- The need: a worm's inner taper bearing must be backed by a shoulder in its sleeve, yet the worm, 54 mm over its thread, has to pass that shoulder at assembly. The shoulder's opening is therefore 54.5 mm, and hardly any of it is left to carry the bearing.
- Datum: the shoulder, 54.5 to 58 mm in diameter. The bearing's bore beyond it is 58 mm.
- Bearing cup: 58 mm outside with a 1 mm corner, its back face reaching inward to 46.3 mm. Its rollers turn inside 46.2 mm.
- The worm's neck, 38 mm, turns through the middle.
- Thrust from the cup: 9.6 kN peak, always toward the shoulder.
- Oil bath. Needed: 100 a year.

A loose ring between cup and shoulder solves it. It waits on the worm's neck, behind the thread, and goes in together with the worm.

It is 57.9 mm outside, to slide into the bearing's bore, and 48 mm inside. That backs most of the cup's face and stays clear of the rollers.

The shoulder touches only the ring's outer edge. After the 0.4 mm chamfer a band 1.3 mm wide is left, 228 mm² in all, which sees 42 MPa at 9.6 kN. The cup presses about 1.7 mm further in, so the ring tends to roll. With a thickness of 5 mm that bends it to roughly 125 MPa, well within C45.

The ring is turned from tube. Its faces are ground, because any error in parallelism would tilt the cup.

The part in CadQuery (millimetres):

```python
"""Thrust ring."""

import cadquery as cq

WORM_BEARING = (32, 58, 17)
THRUST_RING = (48, 5)

spacer = (
    cq.Workplane("XY")
    .circle((WORM_BEARING[1] - 0.1) / 2)
    .circle(THRUST_RING[0] / 2)
    .extrude(THRUST_RING[1])
    .faces("|Z")
    .edges()
    .chamfer(0.4)
)

result = spacer
```
